- Lever of a six-way valve. Pressing its grip must lift the stem 4 mm; swinging it turns the stem; letting go locks it.
- Heights are from the cross pin, 8 × 50 mm, which must sit tight in this part.
- Stem head: 24 mm across, with flats 16 mm apart that face along the lever.
- A spring pulls the stem down with 370 N, 460 N when lifted. The hand may give 150 N.
- A washer lies at −14 in a round well 53 mm across.
- Cover top at −4, with six notches 9 mm wide that reach 36.5 mm from the axis, floors at −20.5. Whatever locks in them must be out before the stem has risen 4 mm.
- Under pressure the pin may sink 2.5 mm, and the lever must not hold it up.
- Nothing may pass 150 mm from the stem's axis.
- Outdoor use, wet hands; 20,000 a year.

A rocking lever does both jobs. Its heel, rounded to 7 mm, stands on the washer 17 mm from the pin, and 14.3° of travel gives the 4 mm. With the hand at mid-grip, 80 mm beyond the heel, the spring asks for 370 × 17 / 80 = 79 N at first. At full lift the heel bears only 14.7 mm from the pin and the hand is some 90 mm beyond it, so the spring asks for 460 × 14.7 / 90 = 75 N. Both leave room for friction. The arm is 135.5 mm long and sweeps 133 mm when pressed.

The nose opposite reaches 6.8 mm below the cover's top and rises about 12 mm in a full stroke. The sole slopes away from the heel by 11.5°, so the pin can sink 3.5 mm before the sole bears.

The part is injection moulded in polyamide with 30% glass, for stiffness in a long, thin-walled arm. It is cored from below with cross ribs. Two cheeks beside the stem hold the pin in a 7.95 mm hole, formed by side cores. The ball around them is 50 mm across, as long as the pin.

The model, in FreeCAD:

```python
"""Handle, from the pin's centre: x runs along the arm, which rises 27 degrees in use.

Heel and nose are given upright, then tilted with UPRIGHT. PIN_Z and WELL_Z are heights in the valve; only their difference counts here.
"""

import FreeCAD as App
import Part
from FreeCAD import Vector
from math import radians, sin, sqrt, tan

X, Y, Z = Vector(1, 0, 0), Vector(0, 1, 0), Vector(0, 0, 1)

WALL = 4
RIB = 3
DRAFT, MORE_DRAFT = 0.5, 0.7
LEAN = tan(radians(DRAFT))
PIN_Z = 214
WELL_Z = 198
STEM_D = 24
STEM_FLATS = 16
WASHER_T = 2
BALL_R = 25
PIN_D = 8
SLOPE = 27
PIN_GRIP = 0.05  # interference on the shank of the grooved pin ISO 8745; its ridges add 0.3
HEEL_X, HEEL_R, HEEL_ARC, SKIRT_L = 17, 7, 20, 15
SOLE_TILT = 11.5  # the pin can sink 3.5 mm before the sole bears on the washer
HEEL_WALL, HEEL_ROOT = 4.5, 15.5
UPRIGHT = App.Placement(Vector(), App.Rotation(Y, SLOPE))
ROCKER = UPRIGHT * App.Placement(Vector(HEEL_X, 0, WELL_Z + WASHER_T + HEEL_R - PIN_Z), App.Rotation())
TO_RIM = App.Placement(Vector(0, 0, -HEEL_R), App.Rotation())
SOLE = ROCKER * App.Placement(Vector(), App.Rotation(Y, SOLE_TILT)) * TO_RIM
HEEL = ROCKER * App.Placement(Vector(), App.Rotation(Y, -HEEL_ARC)) * TO_RIM
CHEEK_Y, CHEEK_T, NOSE_WALL = STEM_D / 2 + 0.5, 2.4, 3.2
NOSE_W, NOSE = 9, [(-32.5, -14), (-35, -1), (-29, 18), (-6.5, 24.5)]
TOOTH = [(-60, -5), (-47, -6.4), (-41, 0)]  # the nose's underside, from the heel along the sole
ARM = [(4.2, 25.6, 2, 19.8, 16.2, 25.6), (18, 22, 3, 16.5, 16.5, 23.5), (32, 18.5, 7, 14, 17.5, 22.5),
       (48, 15, 12, 11.5, 19, 22.5), (66, 12.5, 16.5, 9.5, 21, 22.5), (92, 11, 18, 7.5, 20, 21)]
BELLY = [(32, 0), (82, 6.5), (136, -3)]
GRIP_W, REACH = 28.5, 135.5
GRIP_SIDE = [(70, 10), (83, GRIP_W / 2, 20), (REACH, GRIP_W / 2, 13.5)]
GRIP_TOP = [(70, 13), (93, 23, 10), (115, 19.5, 150), (140, 14)]
CROSS_RIBS = (48, 70, 94, 114)


def line(start, end):
    return Part.LineSegment(start, end).toShape()


def arc(start, middle, end):
    return Part.Arc(start, middle, end).toShape()


def bow(start, end, radius, normal):
    """An arc that bulges to the right of its way, with the normal pointing at the viewer."""
    chord = end - start
    sagitta = radius - sqrt(radius**2 - (chord.Length / 2) ** 2)
    middle = (start + end) * 0.5 + chord.cross(normal).normalize() * sagitta
    return arc(start, middle, end)


def outline(corners, inset=0):
    """A wire through convex corners (a, b), or (a, b, radius) where rounded, moved inwards by inset."""
    points = [Vector(c[0], c[1], 0) for c in corners]
    stops = []
    for i, corner in enumerate(corners):
        back = (points[i - 1] - points[i]).normalize()
        ahead = (points[(i + 1) % len(points)] - points[i]).normalize()
        inward = (back + ahead).normalize()
        half = back.getAngle(ahead) / 2
        point = points[i] + inward * (inset / sin(half))
        if len(corner) == 3:
            radius = corner[2] - inset
            length = radius / tan(half)
            middle = point + inward * (radius / sin(half) - radius)
            stops.append((point + back * length, middle, point + ahead * length))
        else:
            stops.append((point,))
    edges = []
    for i, stop in enumerate(stops):
        if len(stop) == 3:
            edges.append(arc(*stop))
        edges.append(line(stop[-1], stops[(i + 1) % len(stops)][0]))
    return Part.Wire(edges)


def across(wire, half):
    """A prism on a wire in the middle plane, reaching half its width to each side."""
    return Part.Face(wire.translated(Vector(0, -half, 0))).extrude(Vector(0, 2 * half, 0))


def block(x, y, length, width, height, draft):
    """A block centred on (x, y), from the ball's lowest point up, narrowing by the draft."""
    a, b = length / 2, width / 2
    inset = height * tan(radians(draft))
    wedge = Part.makeWedge(-a, 0, -b, -b + inset, -a + inset, a, height, b, b - inset, a - inset)
    return wedge.rotated(Vector(), X, 90).translated(Vector(x, y, -BALL_R))


def ball(radius):
    """A sphere with its seam turned away from the other faces."""
    return Part.makeSphere(radius).rotated(Vector(), Z, -110).rotated(Vector(), X, 90)


def looks_up(face):
    u1, u2, v1, v2 = face.ParameterRange
    return face.normalAt((u1 + u2) / 2, (v1 + v2) / 2).z > 0.5


def arm(wall=0):
    """Arm and grip, reaching below their belly; with a wall, the room inside them."""
    low = -4 - wall
    side = [(x - wall if x == REACH else x, y - wall, *[r - wall for r in radius]) for x, y, *radius in GRIP_SIDE]
    corners = [(x, -y, *radius) for x, y, *radius in side] + side[::-1]
    height = 2 * BALL_R
    solid = Part.makeLoft(
        [
            outline(corners).translated(Vector(0, 0, low)),
            outline(corners, height * LEAN).translated(Vector(0, 0, low + height)),
        ],
        True,
        True,
    )
    profile = outline([*GRIP_TOP, (GRIP_TOP[-1][0], -BALL_R), (GRIP_TOP[0][0], -BALL_R)])
    profile = profile.rotated(Vector(), X, 90).translated(Vector(0, 0, -wall))
    solid = solid.common(across(profile, GRIP_W))
    if not wall:
        top = [e for face in solid.Faces if looks_up(face) for e in face.Edges]
        sides = [e for face in solid.Faces if not looks_up(face) for e in face.Edges]
        rim = [e for e in top if any(e.isSame(other) for other in sides)]
        solid = solid.makeFillet(2.5, rim)
    sections = []
    for place, half, flank, back, edge, crown in ARM:
        half, flank, back, edge, crown = half - wall, flank - wall / 4, back - wall * 0.7, edge - wall * 0.75, crown - wall
        foot = half + (flank - low) * 1.5 * LEAN
        right = [Vector(place, y, z) for y, z in ((foot, low), (half, flank), (back, edge))]
        left = [Vector(place, -p.y, p.z) for p in right]
        sections.append(
            Part.Wire(
                [
                    line(right[0], right[1]),
                    bow(right[1], right[2], BALL_R + 2 * place, X),
                    arc(right[2], Vector(place, 0, crown), left[2]),
                    bow(left[2], left[1], BALL_R + 2 * place, X),
                    line(left[1], left[0]),
                    line(left[0], right[0]),
                ]
            )
        )
    solid = solid.fuse(Part.makeLoft(sections, True, False, False, 8)).removeSplitter()
    if not wall:
        end = [e for e in solid.Edges if e.CenterOfMass.x < ARM[0][0] + 0.01 and e.CenterOfMass.z > low + 1]
        solid = solid.makeChamfer(1.2, end)
    return solid


def nose(wall=0):
    """The nose; with a wall, the slot inside it."""
    half = NOSE_W / 2 - wall
    points = [Vector(x + wall, 0, z - wall) for x, z in [*NOSE, (NOSE[-1][0], NOSE[0][1])]]
    solid = across(Part.makePolygon([*points, points[0]]), half + 0.5).rotated(Vector(), Y, SLOPE)
    if not wall:
        rim = [
            e
            for e in solid.Edges
            if abs(e.CenterOfMass.y) > half and e.CenterOfMass.z > 0 and e.CenterOfMass.Length > BALL_R
        ]
        solid = solid.makeChamfer(2.2, rim)
    return solid.common(block(0, 0, REACH, 2 * half + 0.5, 3 * BALL_R, MORE_DRAFT))


def belly():
    """All that lies under the arm's lower edge."""
    start, middle, end = [Vector(x, 0, z) for x, z in BELLY]
    around = Part.makePolygon(
        [
            end,
            Vector(2 * REACH, 0, end.z),
            Vector(2 * REACH, 0, -REACH),
            Vector(-REACH, 0, -REACH),
            Vector(-REACH, 0, 0),
            start,
        ]
    )
    return across(Part.Wire([arc(start, middle, end), *around.Edges]), REACH)


def ball_outline(radius, height):
    """The core of ball and nose, cut at a height above the ball's lowest point."""
    inset = height * tan(radians(MORE_DRAFT))
    half = NOSE_W / 2
    tip = -(BALL_R + 3.5) + inset
    neck = -sqrt(radius**2 - half**2)
    shrink = 1 - inset / radius
    a, b = Vector(tip, inset - half, 0), Vector(neck, inset - half, 0)
    c, d = Vector(neck * shrink, -half * shrink, 0), Vector(neck * shrink, half * shrink, 0)
    e, f = Vector(neck, half - inset, 0), Vector(tip, half - inset, 0)
    wire = Part.Wire(
        [
            line(a, b),
            bow(b, c, inset, -Z),
            arc(c, Vector(radius - inset, 0, 0), d),
            bow(d, e, inset, -Z),
            line(e, f),
            line(f, a),
        ]
    )
    return wire.translated(Vector(0, 0, height - BALL_R))


def handle_room():
    """Cored from below, leaving two cheeks for the pin, the heel's wall and cross ribs"""
    inner = BALL_R - WALL
    room = (
        arm(RIB)
        .fuse(ball(inner + 0.8))
        .fuse(Part.makeCylinder(inner + 1, BALL_R, Vector(0, 0, -BALL_R)))
        .fuse(nose(NOSE_WALL))
    )
    height = 2 * BALL_R + 5
    inset = height * tan(radians(MORE_DRAFT))

    def gap(x, y, length, width):
        """Space between cores, which widens upwards."""
        return block(x, y, length, width, height, -MORE_DRAFT)

    arm_cores = block(REACH / 2, 0, REACH, 2 * inner, height, MORE_DRAFT)
    arm_cores = arm_cores.cut(
        Part.makeCone(BALL_R - 0.1, BALL_R - 0.1 + inset, height, Vector(0, 0, -BALL_R))
    )
    for place in CROSS_RIBS:
        arm_cores = arm_cores.cut(gap(place, 0, 1.1, 2 * BALL_R))
    cheek = CHEEK_Y + CHEEK_T / 2
    # The core starts 3 mm up, still below the heel, where the corners beside the nose have a radius
    ball_cores = Part.makeLoft(
        [ball_outline(inner + 0.6, 3), ball_outline(inner + 0.6, height)], True, True
    )
    for space in (
        gap(inner - 1 + BALL_R, 0, 2 * BALL_R, 2 * BALL_R),
        gap(0, -cheek, 2 * BALL_R, CHEEK_T),
        gap(0, cheek, 2 * BALL_R, CHEEK_T),
        gap(STEM_FLATS / 2 + 0.8 + HEEL_WALL / 2, 0, HEEL_WALL, 2 * CHEEK_Y),
    ):
        ball_cores = ball_cores.cut(space)
    return room.common(arm_cores.fuse(ball_cores))


def sole():
    """All that lies under heel, sole and nose"""
    tooth = [SOLE.multVec(Vector(x, 0, z)) for x, z in TOOTH]
    around = Part.makePolygon(
        [
            HEEL.Base,
            Vector(HEEL_ROOT, 0, -SKIRT_L),
            Vector(BALL_R, 0, -SKIRT_L),
            Vector(BALL_R, 0, -REACH),
            Vector(tooth[0].x, 0, -REACH),
            *tooth,
            SOLE.Base,
        ]
    )
    return across(Part.Wire([bow(SOLE.Base, HEEL.Base, HEEL_R, -Y), *around.Edges]), 2 * BALL_R)


# The arm's back is one smooth loft, without patch lines across it
handle = arm().cut(belly()).fuse(ball(BALL_R)).fuse(nose()).removeSplitter()
# The sole clears the washer except at the heel
handle = handle.fuse(
    Part.makeBox(HEEL_ROOT + 0.5, 2 * (CHEEK_Y + RIB), BALL_R, Vector(0, -(CHEEK_Y + RIB), -BALL_R))
)
handle = handle.cut(sole()).cut(handle_room())
handle = handle.cut(
    Part.makeCylinder((PIN_D - PIN_GRIP) / 2, 4 * BALL_R, Vector(0, -2 * BALL_R, 0), Y)
)

result = handle.removeSplitter()
Part.show(result)
```
